The forearm of a tapping arm turns about a fixed vertical post, which is the part to design. Heights count from the top face of the aluminium boss that holds it, bored 36 mm and 72 mm deep, with a clearance hole for an M8 screw from below. The forearm's block is 112 mm high with its underside at 55 mm, and turns on two bronze bushes, 30 x 34 x 26 with flanges 42 x 2, one at each end. A cap over the upper flange, held by an M8 screw in the post's top, must leave 0.2 mm of play. A stop screw in the block, square to the forearm and on its right as seen from the post, points at the axis at 133 mm; its 8.5 mm dog ends 11 mm from the axis and must be stopped 145° clockwise, seen from above, and 150° the other way from straight. The forearm brings 200 N m of bending, 320 N down and 78 N m against the stop. It works in a dusty shop, 300 a year.

Bending rules here, so the post is one piece of 42CrMo4, turned from bar that comes quenched and tempered, and blackened. The foot is 36.06 mm, a press fit, 70 mm long, with an M8 thread in its end. A 44 mm shoulder sits on the boss and rises 53 mm; its top carries the lower bush's 42 mm flange.

The 30 mm journal runs to 169.2 mm, which gives the 0.2 mm of play. At its root the stress is 200,000 / 2,650 = 75 MPa.

The stop is a groove round the journal that leaves a land at the back for the dog to meet from either side. It is milled as five flats, 8.5 mm from the axis. Their corners stand 10.5 mm out, inside the dog's 11 mm; with four flats they would stand 12.7 mm out and foul it.

The groove is the weakest section, about 17 mm of core. The bushes' centres are 88 mm apart, so the upper one pushes with 2.3 kN, 27 mm above the groove's lower edge: 61 N m and about 127 MPa.

The stop loads it far more. The dog meets the land 14.1 mm out, with 78 / 0.0141 = 5.5 kN, and the upper bush takes 66/88 of that, 4.1 kN. At the 145° stop this adds to the 2.3 kN: 6.4 x 27 - 5.5 x 5 = 145 N m at the groove's lower edge, or 300 MPa, and the twist adds 81 MPa of shear. Together that is about 330 MPa, and normalised C45 of this size yields at 305 MPa. So a post of C45 would bend at this stop. 42CrMo4, quenched and tempered, yields at 650 MPa and bears twice the load.

CAD program (build123d, mm):

```python
"""Elbow post, of 42CrMo4, quenched and tempered."""

import math
from typing import NamedTuple
from build123d import *

UP = (0, 0, 1)
DOWN = (0, 0, -1)
PITCH = {3: 0.5, 4: 0.7, 5: 0.8, 6: 1, 8: 1.25, 10: 1.5, 12: 1.75}  # ISO 261, coarse
LEAD_IN = 0.5  # chamfer on the shoulder's edges, and at the mouth of a fit
PLAY = 0.04  # comes off a shaft that runs or slips in its bore
TIGHT = 0.03  # goes on each side of the foot, which is pressed in
POINT_ANGLE = 140  # of the drills


class Holes(NamedTuple):
    """Like holes: their mouths, the way these face, size and depth. kind: drill, tap or fit (reamed or bored); head: a counterbore's diameter and depth; lead: the chamfer at a fit's mouth."""

    at: list
    way: tuple
    d: float
    depth: float
    kind: str = "drill"
    blind: bool = False
    head: tuple = ()
    fine: float = 0
    lead: float = LEAD_IN

    @property
    def pitch(self):
        return self.fine or PITCH[self.d]

    @property
    def core(self):
        return round(self.d - self.pitch + 0.001, 1) if self.kind == "tap" else self.d

    @property
    def drilled(self):
        return self.depth + (3 * self.pitch if self.kind == "tap" and self.blind else 0)


def polar(r, angle, z=0):
    return (r * math.cos(math.radians(angle)), r * math.sin(math.radians(angle)), z)


BUSH_FLANGE_T = 2
JOURNAL_D = 30
END_PLAY = 0.2
POST_D, POST_H, POST_FOOT_D, POST_FOOT_L = 44, 53, 36, 70
BLOCK_H = 112
ELBOW_FOLD = (-145, 150)  # degrees from the stretched forearm, which points to +x with its stop screw at -y
FOLD_Z = 78
FOLD_DOG = (8.5, 6)
FOLD_W, FOLD_FLOOR, FOLD_FLATS = 10, 8.5, 5  # its groove in the post


def turned(points):
    """A body of revolution about z through (diameter, z); a third number is a chamfer there, or if negative a radius."""
    with BuildPart() as body:
        with BuildSketch(Plane.XZ) as sketch:
            with BuildLine():
                Polyline(*[(p[0] / 2, p[1]) for p in points], close=True)
            make_face()
            for d, z, size in (p for p in points if len(p) > 2):
                (chamfer if size > 0 else fillet)(sketch.vertices().sort_by_distance((d / 2, z, 0))[0], abs(size))
        revolve(axis=Axis.Z)
    return body.part


def facing(point, way):
    return Plane(origin=tuple(point), z_dir=tuple(way)).location


def bores(*groups):
    """The room that these holes take."""
    solids = []
    for h in groups:
        sunk = h.head[1] if h.head else 0
        points = [(0, 0), (h.head[0], 0), (h.head[0], -sunk), (h.d, -sunk)] if h.head else [(0, 0), (h.d, 0)]
        if h.kind == "fit":
            points[-1:] = [(h.d + 2 * h.lead, -sunk), (h.d, -sunk - h.lead)]
        points.append((h.d, -h.depth))
        if h.kind == "tap" and h.blind:
            points += [(h.core, -h.depth), (h.core, -h.drilled)]
        points.append((0, -h.drilled - (h.blind and h.kind != "fit") * h.core / 2 / math.tan(math.radians(POINT_ANGLE / 2))))
        hole = turned(points)
        solids += [facing(p, h.way) * hole for p in h.at]
    return solids


POST_TOP = POST_H + 2 * BUSH_FLANGE_T + BLOCK_H + END_PLAY
POST_PROFILE = [(0, -POST_FOOT_L), (POST_FOOT_D + 2 * TIGHT, -POST_FOOT_L, 1), (POST_FOOT_D + 2 * TIGHT, 0), (POST_D, 0, LEAD_IN), (POST_D, POST_H, LEAD_IN), (JOURNAL_D - PLAY, POST_H), (JOURNAL_D - PLAY, POST_TOP, 1), (0, POST_TOP)]
POST_HOLES = [Holes([(0, 0, POST_TOP)], UP, 8, 18, "tap", True), Holes([(0, 0, -POST_FOOT_L)], DOWN, 8, 18, "tap", True)]
FOLD_PLAY = math.degrees(math.asin((FOLD_W - FOLD_DOG[0]) / 2 / math.sqrt((JOURNAL_D / 2) ** 2 - (FOLD_W / 2) ** 2)))
FOLD_ENDS, FOLD_GROOVE_Z = (ELBOW_FOLD[0] - 90 + FOLD_PLAY, ELBOW_FOLD[1] - 90 - FOLD_PLAY), POST_H + BUSH_FLANGE_T + FOLD_Z
FOLD_CUTS = [(FOLD_ENDS[0] + (FOLD_ENDS[1] - FOLD_ENDS[0]) * k / (FOLD_FLATS - 1), (-JOURNAL_D / 2 * (k > 0), JOURNAL_D / 2 * (k < FOLD_FLATS - 1))) for k in range(FOLD_FLATS)]  # the way each flat faces, and its run

with BuildPart() as post:
    add(turned(POST_PROFILE))
    add(bores(*POST_HOLES), mode=Mode.SUBTRACT)
    for angle, run in FOLD_CUTS:  # the groove leaves a land at the back, which the stop screw meets from either side
        with BuildSketch(Plane(polar(FOLD_FLOOR, angle, FOLD_GROOVE_Z), polar(1, angle + 90), polar(1, angle))):
            SlotCenterPoint((sum(run) / 2, 0), (run[1], 0), FOLD_W)
        extrude(amount=JOURNAL_D / 2, mode=Mode.SUBTRACT)

result = post.part
```
